Where a flat three-core lead leaves a small plastic servo case, something must close the gap round it and keep a tug on the lead from reaching the solder joints. Distances are from the wall's outer face, in mm.

- Opening: 5.6 wide, 2.8 high, in a wall 0.95 thick. It is open on one long side until a cover closes it, so the part can slide in sideways.
- Lead: three cores, Ø1.3 each, side by side, 3.9 x 1.3 overall.
- Outside, the part may stand at most 1.2 proud, or the servo will not pass its mounting frame.
- Inside, a circuit board begins 2.2 from the outer face.
- Dust and an occasional splash.
- One per servo, 120,000 a year.

The part has to be squeezed on two sides, by the wall and round the lead, so it is a soft thermoplastic elastomer, which moulds quickly in these numbers.

Its neck is 5.9 x 3.1 mm, 0.3 larger than the opening each way, so the closing cover compresses it. The neck is 1.0 mm long for the 0.95 mm wall, which lets it slide in. A flange of 7.0 x 4.2 mm on each side overlaps the opening by 0.7 mm all round.

The outer flange is 1 mm thick and tapered, within the 1.2 mm allowed. The inner one is 0.9 mm and ends 1.9 mm in, short of the board; it bears on the wall when someone pulls the lead.

The slot is 3.7 x 1.1 mm, 0.2 smaller than the ribbon both ways, so it grips the cores and closes round them. A slide in the mould forms it.

CAD program (build123d, mm):

```python
"""Grommet. Along X, from the wall's outer face; it grips the ribbon, and its inner flange takes a pull on the lead."""

from build123d import *

WALL = 0.95
FIT = 0.05
CORE_D = 1.3
GROMMET_NECK, GROMMET_RIM, GROMMET_IN, GROMMET_OUT = (5.6, 2.8), 0.7, 0.9, 1
NECK_SQUEEZE, RIBBON_SQUEEZE = 0.3, 0.2  # the grommet is that much larger than its notch, and its slot smaller than the ribbon


def ribbon_slot():
    with BuildSketch() as slot:
        SlotCenterToCenter(2 * CORE_D, CORE_D - RIBBON_SQUEEZE)
    return slot.sketch


(neck_w, neck_h), neck_l = GROMMET_NECK, WALL + FIT
with BuildPart() as grommet:
    with BuildSketch(Plane.YZ):
        RectangleRounded(neck_w + 2 * GROMMET_RIM, neck_h + 2 * GROMMET_RIM, 0.6)
    extrude(amount=GROMMET_OUT, taper=8)
    with BuildSketch(Plane.YZ):
        Rectangle(neck_w + NECK_SQUEEZE, neck_h + NECK_SQUEEZE)
    extrude(amount=-neck_l)
    with BuildSketch(Plane.YZ.offset(-neck_l)):
        RectangleRounded(neck_w + 2 * GROMMET_RIM, neck_h + 2 * GROMMET_RIM, 0.6)
    extrude(amount=-GROMMET_IN)
    extrude(Plane.YZ * ribbon_slot(), neck_l + GROMMET_IN, both=True, mode=Mode.SUBTRACT)

result = grommet.part
```
